Operators pull a flat dust filter sideways out of a machine by this tab, every week, with a force of up to 25 N. It sits at the middle of the filter's short side, on a cloth hem that reaches 13.5 mm in from the frame's outer edge; the filter is 3.6 mm thick there and slides through a slit with 6.2 mm of clear width. With the filter home, the tab may stand out 20 mm at most before it passes the machine's side, and it gets dusty, is washed with the filter, and is needed 2,000 times a year.

The tab's sewn end goes into the slit with the filter, so it must be thin: nylon webbing of 0.6 mm. Filter and tab together come to 4.2 mm, which leaves 2 mm in the slit.

It stands out 15 mm, enough for finger and thumb and still inside the machine's side. The other 13.5 mm lies on the hem and is sewn down with it. At 42 mm wide it carries 25 N with 25 / (42 × 0.6) = 1 MPa.

The two outer corners are rounded to 6 mm, so that they do not curl or snag. A heated steel-rule die cuts the outline and melts the edge in the same stroke, which keeps the weave from fraying in the wash.

The part in CadQuery (millimetres):

```python
"""Filter tab. Webbing; x = 0 on the frame's edge."""

import cadquery as cq

FILTER_WIRE = 3
BINDING_W = 12
TAB_OUT, TAB_H, TAB_T, TAB_R = 15, 42, 0.6, 6
TAB_LAP = BINDING_W + FILTER_WIRE / 2  # sewn on with the binding

result = (
    cq.Workplane("XY")
    .center((TAB_OUT - TAB_LAP) / 2, 0)
    .rect(TAB_OUT + TAB_LAP, TAB_H)
    .extrude(TAB_T)
    .edges("|Z and >X")
    .fillet(TAB_R)
)
```
